At the foot of a glass measuring vessel is a ground conical seat. It opens from 8 mm at the bottom to 13 mm over a height of 7 mm. Your plug closes it, and a rod lifts the plug 5 mm to let up to 400 mL run out.

Measure heights from the seat's small end. The rod is 6 mm stainless and ends at 15 mm. A stainless steel pin, 2 x 12 mm, is pressed through it at 21 mm and should carry the plug. The rod is guided only at the vessel's top, about 270 mm higher, so don't count on it being exactly in line with the seat.

The liquid stands up to 250 mm above the seat. Fractions must not be contaminated, and there is no grease. The vessel is taken apart for washing. We need 40 a year.

The plug must seal dry on ground glass and leave nothing in the fraction. PTFE does both, and it is soft enough to settle into the seat. The load is small: 250 mm of water on a 13 mm circle presses with about 0.3 N.

I turn it from rod. Its cone copies the seat, 8 to 13 mm over 7 mm, and a 13 mm cylinder continues up to 27 mm.

Alignment matters more than force. The socket is 6.1 mm for the 6 mm rod and ends 0.5 mm below the rod's tip, so the rod never bears on its floor. The cross hole is 2.05 mm for the 2 mm pin. The plug therefore hangs on the pin with a little freedom and finds the middle of the seat by itself.

The pin is 12 mm long in a 13 mm body and stays below the surface, clear of the glass.

The model, in build123d:

```python
"""Valve plug. Its cone is that of the vessel's ground seat, and it hangs on a cross pin so that it finds the middle. The seat's small end is at z = 26."""

import math
from build123d import *

PASSAGE = 8
SEAT_Z = (26, 33)
VALVE_ROD_D = 6
PLUG_D = 13
PLUG_TOP = 53
PLUG_SEAT = 12
PLUG_PIN = 2
PLUG_PIN_Z = 47
LEAD_IN = 0.5
X, Y, Z = Vector(1, 0, 0), Vector(0, 1, 0), Vector(0, 0, 1)
STANDING = (Align.CENTER, Align.CENTER, Align.MIN)


def aim(point, way, across=None):
    """A place at the point, with its z along the way."""
    return Plane(point, x_dir=across, z_dir=way).location


def boss(points, way, d, length, mode=Mode.ADD):
    with Locations(*[aim(p, way) for p in points]):
        Cylinder(d / 2, length, align=STANDING, mode=mode)


def bore(points, way, d, depth):
    boss(points, way, d, depth, Mode.SUBTRACT)


def fit_bore(points, way, d, depth, blind=False):
    """A bore with a lead-in; under a blind one the drill goes deeper than the reamer."""
    bore(points, way, d, depth)
    if blind:
        bore(points, way, pilot(d), depth + 1)
    with Locations(*[aim(p, way) for p in points]):
        Cone(d / 2 + LEAD_IN, d / 2, LEAD_IN, align=STANDING, mode=Mode.SUBTRACT)


def pilot(d):
    """The drill that goes before a reamer."""
    step = 0.05 if d < 13 else 0.25
    return round(math.floor((d - 0.2) / step + 0.01) * step, 2)


def spin(profile, at=(0, 0, 0)):
    """A body of revolution about an upright axis, from corners (radius, height)."""
    with BuildSketch(Plane(at, x_dir=X, z_dir=-Y)) as section:
        Polygon(*profile, align=None)
    revolve(section.sketch, Axis(at, Z))


(low, high), r = SEAT_Z, PLUG_D / 2
with BuildPart() as plug:
    spin([(0, low), (PASSAGE / 2, low), (r, high), (r, PLUG_TOP - 0.5), (r - 0.5, PLUG_TOP), (0, PLUG_TOP)])
    fit_bore([(0, 0, PLUG_TOP)], -Z, VALVE_ROD_D + 0.1, PLUG_SEAT + 0.5)
    bore([(-r, 0, PLUG_PIN_Z)], X, PLUG_PIN + 0.05, PLUG_D)

result = plug.part
```
